- Lets a prosthetic gripper be opened or closed by hand when its motor has no power. The user may have only a hook to turn it with.
- Must stand still while the motor runs, and engage only when pressed.
- Datum: heights from the drive screw's axis, which crosses the wheel's axis at a right angle.
- The screw's pinion: module 1.25, 20 teeth, 27.5 mm across, its face 15.2 to 21 mm from the wheel's axis. It can shift 3.6 further out.
- Plate under the wheel: top at 17.5, with a 42.9 mm hole.
- Cover: 42.6 mm opening, with a lip at 21.7 over a 48.6 mm room. Its guard rim ends at 24.2.
- A wave spring, 48 outside and 44.6 inside, 4 high when free and 3 as fitted, lies on the plate and lifts the wheel.
- Light hand force, dust. 10 wanted each year.

Pressing must bring teeth into mesh, so the wheel carries a ring of 31 face teeth below its rim. At rest their tips stand at 14.1, 0.35 above the pinion. Pressed in by 2.4, they reach 11.7 and mesh over 2.5 mm of the pinion's face, or 2.3 when the pinion has shifted.

Milling such teeth would need a special set-up. Sintered in PA12 they come with the wheel, and hand force is all they carry.

A 48 mm flange takes the spring from below and stops under the cover's lip. A 44.2 mm step lands on the plate and ends the push. The 42 mm top stands only 0.3 above the guard rim, so a chance knock hardly presses it. Five dimples, 2.2 deep, give a hook's tip something to turn. One turn of the wheel turns the screw 31 / 20 = 1.55 times.

The model, in build123d:

```python
"""Hand wheel. As its spring holds it, with the flange under the cover's lip; pressed in, its step lies on the top plate."""

import math
from build123d import *

CHASSIS_IN = 14.5
CHASSIS_T = 3
MODULE = 1.25
PINION_TEETH = 20
CROWN_TEETH = 31
BACKLASH = 0.1
CROWN_IN, CROWN_OUT, CROWN_TIP, CROWN_ROOT = 18.5, 21.1, 11.7, 14.1  # the teeth's inner and outer radius, then the heights of tip and root as pressed in
WHEEL_PUSH = 2.4
WHEEL_STEP_D = 44.2
WHEEL_SPRING = (48, 44.6, 3)
WHEEL_D, WHEEL_TOP, WHEEL_FLANGE_D, WHEEL_FLANGE_T, WHEEL_JOURNAL_D, WHEEL_DIMPLES, DIMPLE_AT, DIMPLE_R, DIMPLE_DEEP = 42, 24.5, 48, 1.2, 42.4, 5, 14, 9, 2.2
ADD = Mode.ADD
CUT = Mode.SUBTRACT


def polar(r, angle):
    return r * math.cos(math.radians(angle)), r * math.sin(math.radians(angle))


def circle_of(r, count, first=0):
    return [polar(r, first + 360 * k / count) for k in range(count)]


def path(corners, closed=True):
    """Edges through corners (x, y); a third number rounds that corner, a negative one chamfers it."""
    points, stops = [Vector(c[0], c[1]) for c in corners], []
    for k, (c, p) in enumerate(zip(corners, points)):
        size = c[2] if len(c) > 2 else 0
        if not size:
            stops.append((p, None, p))
            continue
        back, on = (points[k - 1] - p).normalized(), (points[(k + 1) % len(points)] - p).normalized()
        half = math.acos(back.dot(on)) / 2
        leg = size / math.tan(half) if size > 0 else -size
        stops.append((p + back * leg, p + (back + on).normalized() * (size / math.sin(half) - size) if size > 0 else None, p + on * leg))
    edges = []
    for k, (a, mid, b) in enumerate(stops):
        if (a - b).length > 1e-6:
            edges.append(Edge.make_three_point_arc(a, mid, b) if mid is not None else Edge.make_line(a, b))
        to = stops[(k + 1) % len(stops)][0]
        if (closed or k < len(stops) - 1) and (to - b).length > 1e-6:
            edges.append(Edge.make_line(b, to))
    return edges


def outline(corners):
    face = Face(Wire(path(corners)))
    return face if face.normal_at().Z > 0 else -face


def lathe_section(profile):
    """The half section of a profile given as (diameter, z) corners."""
    return outline([(c[0] / 2, *c[1:]) for c in profile])


def turned(profile, plane=Plane.XY, mode=ADD):
    """Revolves a profile of (diameter, z) corners about the plane's z."""
    revolve(plane * (Plane.XZ * lathe_section(profile)), Axis(plane.origin, plane.z_dir), mode=mode)


CHASSIS_OUT = CHASSIS_IN + CHASSIS_T


def involute(angle):
    return math.tan(angle) - angle


def tooth_half_angle(r):
    """Of the pinion's 20 degree involute tooth, at radius r."""
    pitch_r = MODULE * PINION_TEETH / 2
    lean = math.acos(min(1, pitch_r * math.cos(math.radians(20)) / r))
    return (math.pi * MODULE - BACKLASH) / (4 * pitch_r) + involute(math.radians(20)) - involute(lean), lean


def crown_tooth(r):
    """A tooth's section at radius r: the rack that meshes with the pinion there."""
    rolling = r * PINION_TEETH / CROWN_TEETH
    half, lean = tooth_half_angle(rolling)
    width = lambda z: math.pi * r / CROWN_TEETH - half * rolling - (rolling - z) * math.tan(lean) - BACKLASH
    return Wire.make_polygon([(r, s * width(z), z) for s, z in ((-1, CROWN_TIP), (1, CROWN_TIP), (1, CROWN_ROOT), (-1, CROWN_ROOT))])


WHEEL_STEP, WHEEL_FLANGE = CHASSIS_OUT + WHEEL_PUSH, CHASSIS_OUT + WHEEL_SPRING[2]
WHEEL_LIP = WHEEL_FLANGE + WHEEL_FLANGE_T

tooth, foot, hollow = Solid.make_loft([crown_tooth(CROWN_IN), crown_tooth(CROWN_OUT)], ruled=True), CROWN_ROOT + WHEEL_PUSH, 2 * CROWN_IN - 2
with BuildPart() as wheel:
    turned([(hollow, foot), (WHEEL_JOURNAL_D, foot), (WHEEL_JOURNAL_D, WHEEL_STEP), (WHEEL_STEP_D, WHEEL_STEP), (WHEEL_STEP_D, WHEEL_FLANGE), (WHEEL_FLANGE_D, WHEEL_FLANGE), (WHEEL_FLANGE_D, WHEEL_LIP),
            (WHEEL_D, WHEEL_LIP), (WHEEL_D, WHEEL_TOP, 2), (0, WHEEL_TOP), (0, WHEEL_STEP), (hollow, WHEEL_STEP)])
    add([Pos(0, 0, WHEEL_PUSH) * tooth.rotate(Axis.Z, 360 * (k + 0.5) / CROWN_TEETH) for k in range(CROWN_TEETH)])
    with Locations([(x, y, WHEEL_TOP + DIMPLE_R - DIMPLE_DEEP) for x, y in circle_of(DIMPLE_AT - 1.5, WHEEL_DIMPLES)]):
        Sphere(DIMPLE_R, rotation=(90, 0, 0), mode=CUT)

result = wheel.part
```
